This is the moving lever of a pruner. Four gloved fingers, 85 mm across, pull it up with 200 N, 80 mm from its pivot, and their knuckles need shielding from thorns.

Datum: that pivot's axis, X rearward, Y up, tool shut, mm.
- Jaw's base: 12.5 wide, eye radius 8, on a 6 mm pin. A flat 6.6 from the axis, facing 44° below rearward, is there to stop the lever after 44°.
- Link on a 5 mm pin at (20.2, 7.7): up to 10.8 wide, thrust 2.9 kN. It needs stops 7° back and 32° forward of its shut place. In axes along its 45° fold, its stop corners lie at (-7, -4.4) and (8, -7) from the pin.
- Spring legs press down along Y -5.6, with the tip at X 13, and at (28.7, 2).
- The link's spring hooks under the link with 1.2 wire, at Z -2.2 from the middle plane. With the link back on its stop, the hook spans X 29 to 37 and dips to Y 5.9 at X 31.
- Upper handle's underside: Y 17.5 at X 20, 14 at X 56.
- Catch: lip at (127, -11.7), with 5.6 of width for a lug.

100,000 a year, used outdoors.

A closed loop guards the knuckles without a second piece. Aluminium A380, die cast and powder coated, gives it and all the pockets in one shot. The finger opening is 96 mm long at its narrowest plane, against a hand of 85.

The body is 18 mm wide. A fork, 13 mm wide at its floor, straddles the jaw and leaves room for paint on both. Its cheeks are about 2.2 mm thick at the pivot, so they bear 2900 / (2 x 2.2 x 6) = 110 MPa, below the alloy's yield of about 160.

A lip in the fork, with its face 6.6 mm behind the axis, meets the jaw's flat and ends the opening. The same lip carries one spring leg. Two slopes in the link's pocket stop the link at either end.

Fork, pocket and the hollow in the upper bar all open upward, so one slide forms them. At the rear a 4 mm lug reaches over the catch, with a small tooth to stand behind its lip.

CAD program (FreeCAD, mm):

```python
"""Loop handle."""

import FreeCAD as App
import Part
from FreeCAD import Vector
from math import degrees, radians, sin, sqrt, tan

HANDLE_AT = (0, 0)
LINK_AT = (20.2, 7.7)
MAIN_D = 6
LINK_D = 5
LOOP_DROP = 44.4  # from the handle pivot down to the loop's lowest point
FRAME_W = 18
HANDLE_W = 18
JAW_W = 12.5
LUG_W = 4
DRAFT = 2
CORE_REACH = 70  # the cored rooms run out of the die at this height
LOOP_OUTLINE = [
    (-9.7, 0, 1.2), (-7.2, -7.4, 1.2), (-1.5, -10.8, 1.5), (6.7, -12.3, 1.5), (14.2, -14.9, 1.5), (19.1, -18.5, 2),
    (29.4, -28, 1.7), (47.6, -38.5, 1.7), (77, -LOOP_DROP, 1.7), (99.6, -41.2, 1.7), (115.5, -34.7, 2),
    (123.9, -28.8, 2), (127.4, -20, 2), (125.6, -11.2, 2), (120.5, -6.2, 2), (113, -4.3, 1.5), (92, -2.8, 1.2),
    (63.6, 2.1, 1.2), (38, 9.6, 1), (25, 14.6, 1), (17, 16.5, 1), (6, 15.2, 1), (-2, 11.6, 1), (-7.6, 7, 1)]
FINGER_HOLE = [  # clockwise
    (24.8, -12, 2.5), (27.9, -5, 3), (35, -1.9, 4), (42, -4, 5), (55.7, -9.5, 6), (70.5, -12.4, 6),
    (94.8, -13.8, 6), (106.3, -13.1, 4.5), (114, -12.3, 3.5), (119.1, -14.1, 2.5), (121.3, -19.5, 2.2),
    (118.4, -25.2, 2), (104.8, -33.5, 1.7), (78, -39.4, 1.7), (54.4, -35.8, 1.7), (37.2, -27.5, 1.7),
    (27.5, -19.6, 1.7)]
LUG_TOOTH = [(130.6, -13, 0), (131.2, -13, 0), (132, -11.6, 0)]  # drops behind the hook's lip
LUG = [(113, -4.7, 0), (121, -10.9, 0), (130.5, -12.1, 0), *LUG_TOOTH, (129.5, -6, 2.5)]  # x, y, corner radius
LIP_X = 6.6
LIP_Y = -5.6
HANDLE_HOLES = [(HANDLE_AT, MAIN_D), (LINK_AT, LINK_D)]
RELIEF_X, RELIEF_Y = 9.3, 8.25
FORK_W = JAW_W + 0.5  # the handle swings freely on the jaw with both of them powder coated
FORK = [(-12, -15), (LIP_X - 0.2, -15), (LIP_X, LIP_Y), (13.7, LIP_Y), (14, 6), (19, 18)], FORK_W, 1, 0.5
SPRING_RELIEF = [(5, -RELIEF_Y - 0.2), (RELIEF_X, -RELIEF_Y)], 7.4, 1, 0.5
LINK_POCKET = [(12, -10), (21, -16), (21.5, -8), (22.7, -1), (23.4, 2), (29.8, 2), (30.3, 6.7),
               (37, 11.9)], 10.6, 1, 0.5
HOOK_GROOVE, HOOK_Z = ([(28, 5), (39, 5)], 2.4, 1, 0.5), -2.2  # for the link spring's hook
BAR_HOLLOW = [(36.5, 2), (56, -5.5), (71, -8.5), (95, -9.8), (113, -8.5)], 12, 3.5, 2
UP = Vector(0, 0, 1)


def slope(angle):
    return tan(radians(angle))


def mitres(points):
    """The way each corner moves when all sides move 1 mm to their left."""
    ways = [(b - a).normalize() for a, b in zip(points, points[1:] + points[:1])]
    return [UP.cross(u + v) * (1 / (1 + u.dot(v))) for u, v in zip(ways[-1:] + ways, ways)]


def rounded_polygon(corners, z=0):
    """The edges in order, each corner's arc ahead of the side that leaves it."""
    points = [Vector(x, y, z) for x, y, _ in corners]
    bends = []
    for before, point, after, corner in zip(points[-1:] + points, points, points[1:] + points[:1], corners):
        radius = corner[2]
        if not radius:
            bends.append([point])
            continue
        u, v = (before - point).normalize(), (after - point).normalize()
        half = u.getAngle(v) / 2
        reach = radius / tan(half)
        middle = point + (u + v).normalize() * (radius / sin(half) - radius)
        bends.append([point + u * reach, middle, point + v * reach])
    edges = []
    for bend, following in zip(bends, bends[1:] + bends[:1]):
        if len(bend) == 3:
            edges.append(Part.Arc(*bend).toShape())
        edges.append(Part.makeLine(bend[-1], following[0]))
    return edges


def crowned(outline, width):
    """A body with flat sides, lofted so that its edges are drafted from the middle plane and rounded."""
    points = [Vector(x, y, 0) for x, y, _ in outline]
    inward = mitres(points)
    along = [0.0]
    for a, b in zip(points, points[1:] + points[:1]):
        along.append(along[-1] + (b - a).Length)
    layers = []
    for t in (k / 16 for k in range(17)):
        z = width / 2 * t * (2.1 - t) / 1.1
        insets = [z * slope(DRAFT) + r * t ** max(2, sqrt(width / r)) for _, _, r in outline]
        ring = [p + n * inset + Vector(0, 0, z) for p, n, inset in zip(points, inward, insets)]
        curve = Part.BSplineCurve()
        curve.interpolate(Points=ring, PeriodicFlag=True, Parameters=along)
        layers.append(Part.Wire([curve.toShape()]))
    side = Part.makeLoft(layers, True, False, False, 8)
    return side.fuse(side.mirror(Vector(0, 0, 0), UP))


def core(line, width, draft, radius, curved=False):
    """A drafted room that opens upward from its line."""
    deepest, lean = min(y for _, y in line) - 0.5, slope(draft)
    (x0, y0), (x1, y1) = line[0], line[-1]
    mouth = width / 2 + (CORE_REACH - deepest) * lean
    points = [Vector(x, y, -FRAME_W) for x, y in line]
    if curved:
        curve = Part.BSplineCurve()
        curve.interpolate(points)
        floor = curve.toShape()
    else:
        floor = Part.makePolygon(points)
    walls = Part.makePolygon([
        points[-1],
        Vector(x1 + (CORE_REACH - y1) * lean, CORE_REACH, -FRAME_W),
        Vector(x0 - (CORE_REACH - y0) * lean, CORE_REACH, -FRAME_W),
        points[0],
    ])
    room = Part.Face(Part.Wire(floor.Edges + walls.Edges)).extrude(Vector(0, 0, 2 * FRAME_W))
    section = [(deepest, -width / 2), (CORE_REACH, -mouth), (CORE_REACH, mouth), (deepest, width / 2)]
    section = [Vector(-3 * CORE_REACH, y, z) for y, z in section]
    flanks = Part.Face(Part.makePolygon(section + section[:1])).extrude(Vector(6 * CORE_REACH, 0, 0))
    room = room.common(flanks)
    # the edges along either flank, except at the mouth
    edges = [e for e in room.Edges
             if e.Vertexes[0].Z * e.Vertexes[-1].Z > 0 and e.CenterOfMass.y < CORE_REACH - 0.01]
    return room.makeFillet(radius, edges)


def handle_cores():
    """The fork's lip is the opening stop; the two slopes in the link's pocket stop the link's heel and its web."""
    rooms = [core(*room) for room in (FORK, SPRING_RELIEF, LINK_POCKET)]
    return [*rooms, core(*BAR_HOLLOW, curved=True), core(*HOOK_GROOVE).translated(Vector(0, 0, HOOK_Z))]


def latch_lug():
    inset = LUG_W / 2 * slope(2 * DRAFT)
    points = [Vector(x, y, 0) for x, y, _ in LUG]
    flank = [(p.x + n.x * inset, p.y + n.y * inset, r and r - inset)
             for p, n, (_, _, r) in zip(points, mitres(points), LUG)]
    outline = rounded_polygon(LUG)
    # the lower half keeps a sharp inner corner at the tooth, the upper half a conical one
    lower_lug = Part.makeLoft([Part.Wire(outline), Part.Wire(rounded_polygon(flank, -LUG_W / 2))], True, True)

    inner = 2  # the inner corner's place in the outline
    flank[inner] = (*flank[inner][:2], inset)
    top = rounded_polygon(flank, LUG_W / 2)
    arc = top[inner]
    sides = top[:inner] + top[inner + 1:]
    faces = [Part.Face(Part.Wire(outline)), Part.Face(Part.Wire(top))]
    for low, high in zip(outline, sides):
        faces += Part.makeLoft([Part.Wire([low]), Part.Wire([high])], False, True).Faces
    ridge = Part.makeLine(points[inner], arc.Vertexes[-1].Point)
    faces += ridge.revolve(points[inner], UP, degrees(arc.Length / inset)).Faces
    upper_lug = Part.makeSolid(Part.Shell(faces))
    return upper_lug.fuse(lower_lug)


def handle_body():
    """The loop and its latch lug, before coring and drilling."""
    loop = crowned(LOOP_OUTLINE, HANDLE_W).cut(crowned(FINGER_HOLE, HANDLE_W + 0.1))
    return loop.fuse(latch_lug())


handle = handle_body()
for room in handle_cores():
    handle = handle.cut(room)
for (x, y), d in HANDLE_HOLES:
    handle = handle.cut(Part.makeCylinder(d / 2, 2 * HANDLE_W, Vector(x, y, -HANDLE_W)))

result = handle.removeSplitter()
Part.show(result)
```
